The fast end of a valve actuator's gear train needs a compound gear that runs at about 860 rpm. Heights count from the boss that it stands on.

- Turns on a fixed 3 mm pin, under a plate at 13.9 mm.
- Driven by a motor pinion: 12 teeth, module 0.5, shift +0.3, 13.5 mm away, from 9.4 to 13.4 mm high. Torque 12 mN m.
- Drives a wheel: 51 teeth, module 0.5, shift -0.3, 15.75 mm away, 2.8 mm thick. It normally lies at 5.9 to 8.7 mm, but slides down 5.2 mm for hand use and must stay in mesh.
- That wheel's own pinion, 8.8 mm across, rises beside this gear from 8.7 mm up.
- Greased for life; quiet running wanted.
- No gear-cutting machines; 10,000 a year.

The centre distances settle the teeth: 42 on the wheel and 12 on the pinion. The pinion passes on 12 × 3.5 = 42 mN m, or 14 N at 3 mm radius. PA6 bears that and runs quietly, and moulding needs no gear cutting.

The pinion reaches from 2.7 to 9.4 mm. When the driven wheel is right down, its top is at 3.5 mm, so 0.8 mm of mesh remains and the teeth never have to find each other again. The gear's own wheel is 3 mm thick and passes 0.7 mm above the driven one.

The foot is 5.04 mm across, just inside the pinion's root circle, so the mould can open along the axis. The bore is 3.15 mm, flared at both ends. A hub on top leaves 0.4 mm of end play under the plate.

The part in build123d (millimetres):

```python
"""First gear. The top of the boss that it stands on, the brief's zero, is at z = 35.6."""

import math
from build123d import *

PLATE_Z = 49.5
PLATE_T = 2.5
PLATE_TOP = PLATE_Z + PLATE_T
STROKE = 5.2
MODULES, WHEELS, PINION, SHIFT = (0.5, 0.5, 0.6, 0.8, 1, 1.5), (42, 51, 54, 51, 54, 66), 12, 0.3
AXLES = {1: (3, 26, 35.6), 2: (3, 26, 33), 3: (3, 26, 32), 4: (4, 30, 32), 5: (6, 35, 27)}  # pin, its length, top of its boss
GEAR_TOP = PLATE_Z - 0.4
GEAR_PLAY = 0.06
MOULDED_PLAY = 0.15
WHEEL_Z = {1: (45, 48), 2: (41.5, 44.3), 3: (45.2, 48.8), 4: (32.5, 36.5), 5: (38.5, 44)}


def polar(r, angle, origin=(0, 0)):
    return origin[0] + r * math.cos(math.radians(angle)), origin[1] + r * math.sin(math.radians(angle))


def circle(d, at=(0, 0)):
    return Pos(*at) * Face(Wire.make_circle(d / 2))


def drafted(sketch, z0, z1, angle=0):
    """The sketch extruded from z0 to z1; its sides lean in by angle on the way."""
    solids = [Solid.extrude(Pos(0, 0, z0) * face, (0, 0, z1 - z0)) for face in sketch.faces()]
    if angle:
        start = Plane((0, 0, z0), z_dir=(0, 0, z1 - z0))
        solids = [s.draft([f for f in s.faces() if abs(f.normal_at().Z) < 0.01], start, angle) for s in solids]
    return solids[0] if len(solids) == 1 else Compound(solids)


def teeth(module, count, shift, backlash=0.1):
    """A 20 degree involute gear with round roots and a tooth on +x; backlash in modules."""
    alpha, pitch = math.radians(20), module * count / 2
    base, tip, root = pitch * math.cos(alpha), pitch + module * (1 + shift), pitch - module * (1.25 - shift)
    involute = lambda a: math.tan(a) - a
    half = lambda r: math.degrees((math.pi / 2 + 2 * shift * math.tan(alpha) - backlash / 2) / count + involute(alpha) - involute(math.acos(base / r)))
    start, step, arcs = max(base, root + 0.3 * module), 360 / count, []
    flank = (start, (start + tip) / 2, tip)
    for a in (k * step for k in range(count)):
        rise, fall = [polar(r, a - half(r)) for r in flank], [polar(r, a + half(r)) for r in reversed(flank)]
        arcs += [rise, (rise[2], polar(tip, a), fall[0]), fall, (fall[2], polar(root, a + step / 2), polar(start, a + step - half(start)))]
    return Face(Wire([Edge.make_three_point_arc(*arc) for arc in arcs]))


def compound_gear(n, pinion, *hubs, backlash=0.1, play=GEAR_PLAY):
    """Gear n: a wheel, a pinion between two heights, and hubs (diameter, from, to, draft) that take the end play."""
    with BuildPart() as gear:
        add(drafted(teeth(MODULES[n - 1], WHEELS[n - 1], -SHIFT, backlash), *WHEEL_Z[n]))
        add(drafted(teeth(MODULES[n], PINION, SHIFT, backlash), *pinion))
        for d, *reach in hubs:
            add(drafted(circle(d), *reach))
        Hole((AXLES[n][0] + play) / 2, PLATE_TOP)
    return gear.part


pin, _, foot = AXLES[1]
low = WHEEL_Z[2][1] - STROKE - 0.8  # the release gear stays in this mesh all through its stroke
with BuildPart() as gear:
    add(compound_gear(1, (low, WHEEL_Z[1][0]), (7, WHEEL_Z[1][1], GEAR_TOP, 10), (5.04, low, foot, 1), backlash=0.2, play=MOULDED_PLAY))
    add([drafted(circle(pin + MOULDED_PLAY), z0, z1, -1) for z0, z1 in ((low, foot), (WHEEL_Z[1][0], GEAR_TOP))], mode=Mode.SUBTRACT)

result = gear.part
```
